- Turns with a watch's stem and slides on it: outward it winds the watch, 0.65 mm further in it sets the hands.
- Positions along the stem from the movement's centre, for the winding place.
- Stem: 0.62 mm square.
- Winding pinion: six saw teeth, 2.1 mm across outside and 1.0 inside, 0.2 mm high, about the plane at 8.35 mm. They must slip backwards.
- Setting wheel, at right angles: 11 teeth of module 0.15, axis at 5.50 mm, tips reaching 6.48 mm, its top face 0.75 mm below the stem's axis.
- Two fingers 0.51 mm wide, of yoke and stop lever, follow it at 7.60 mm. They come within 0.76 mm of the axis.
- A channel 2.32 mm wide, starting at 5.95 mm, surrounds it.
- Winding torque 4.2 N·mm; 10,000 a year.

I line up three jobs on one small sleeve. Six saw teeth on the outer end nest in the winding pinion's. In the middle a groove 0.55 mm wide takes the fingers with 0.04 mm of play. Its floor is 1.4 mm across, clear of them, and its flanks are 2.2 mm, which fits the channel.

The inner end has 12 leaves of module 0.15, starting at 6.85 mm. While winding they stand 0.37 mm clear of the setting wheel. Slid in by 0.65 mm they start at 6.20 mm and overlap it by 0.27 mm. The leaves are thin, as the mesh is at right angles, and their ends are pointed by V cuts, so that they find the wheel's gaps instead of landing on its teeth.

The 0.65 mm square hole leaves 0.20 mm of wall from its corners to the leaves' roots. The sleeve is moulded in 420 steel, with two slides forming the groove, then broached and hardened.

The model, in CadQuery:

```python
"""Sliding pinion."""

from math import cos, degrees, radians, sin
import cadquery as cq


def polar(r, angle):
    return cq.Vector(r * cos(radians(angle)), r * sin(radians(angle)), 0)


MINUTE_M = 0.15
SLIDING_N = 12
THIN_LEAF = 1.0
YOKE = (7.6, 6.0)
STEM_SQUARE = 0.65
SAW_X = 8.35
CLUTCH_R = 1.1
SAW_N = 6
SAW_H = 0.2


def level(z):
    return cq.Workplane("XY", origin=(0, 0, z))


def sector(inner, outer, start, end):
    middle = (start + end) / 2
    return (
        level(-SAW_H)
        .moveTo(*polar(inner, start).toTuple()[:2])
        .threePointArc(polar(inner, middle).toTuple()[:2], polar(inner, end).toTuple()[:2])
        .lineTo(*polar(outer, end).toTuple()[:2])
        .threePointArc(polar(outer, middle).toTuple()[:2], polar(outer, start).toTuple()[:2])
        .close()
    )


def shaft(start, *steps):
    """Steps of (diameter, the z where it ends)."""
    body = cq.Workplane("XY")
    for d, end in steps:
        body = body.union(level(start).circle(d / 2).extrude(end - start))
        start = end
    return body


def teeth(module, count, width):
    """Watch gearing, with radial flanks and ogival tips; a tooth points along +X."""
    r, half = module * count / 2, degrees(width / count)
    tip = r + module
    root, land, edges = r - 1.5 * module, module * 0.05, []
    for a in (360 * k / count for k in range(count)):
        tips = [polar(tip, a + s * degrees(land / tip)) for s in (-1, 1)]
        for s, corner in zip((-1, 1), tips):
            pitch = polar(r, a + s * half)
            edges += [
                cq.Edge.makeLine(polar(root, a + s * half), pitch),
                cq.Edge.makeTangentArc(pitch, polar(1, a + s * half), corner),
            ]
        edges += [
            cq.Edge.makeLine(*tips),
            cq.Edge.makeLine(polar(root, a + half), polar(root, a + 360 / count - half)),
        ]
    return cq.Wire.assembleEdges(edges)


def leaves(module, count, low, high, width):
    outline = teeth(module, count, width)
    return cq.Workplane("XY").add(outline).toPending().extrude(high - low).translate((0, 0, low))


def saw_teeth(z):
    """Face teeth that look up; a second set, turned over, nests in them."""
    slope = cq.Plane(
        origin=(0, 0, 0),
        xDir=(1, 0, 0),
        normal=(0, SAW_H, 2 * CLUTCH_R * sin(radians(180 / SAW_N))),
    )
    tooth = (
        sector(0.5, CLUTCH_R - 0.05, -180 / SAW_N, 180 / SAW_N)
        .extrude(2 * SAW_H)
        .cut(cq.Workplane(slope).rect(4 * CLUTCH_R, 4 * CLUTCH_R).extrude(1))
    )
    return level(z).polarArray(0, 0, 360, SAW_N).eachpoint(lambda loc: tooth.val().moved(loc))


SLIDING_START = 6.85
SLIDING_FLANGE = 7.2
SLIDING_FACE = SAW_X - 0.15
YOKE_W = 0.55

pinion = shaft(
    SLIDING_FLANGE,
    (2 * CLUTCH_R, YOKE[0] - YOKE_W / 2),
    (1.4, YOKE[0] + YOKE_W / 2),
    (2 * CLUTCH_R, SLIDING_FACE),
).union(leaves(MINUTE_M, SLIDING_N, SLIDING_START, SLIDING_FLANGE, THIN_LEAF))

# pointed leaves find the setting wheel's gaps
notch = cq.Workplane("XY").box(0.44, 0.36, 0.36).rotate((0, 0, 0), (1, 0, 0), 45)
pinion = pinion.cut(
    level(SLIDING_START)
    .polarArray(0.9, 180 / SLIDING_N, 360, SLIDING_N)
    .eachpoint(lambda loc: notch.val().moved(loc))
)

pinion = pinion.union(saw_teeth(SAW_X))
pinion = pinion.cut(cq.Workplane("XY").box(STEM_SQUARE, STEM_SQUARE, 20))

result = pinion
```
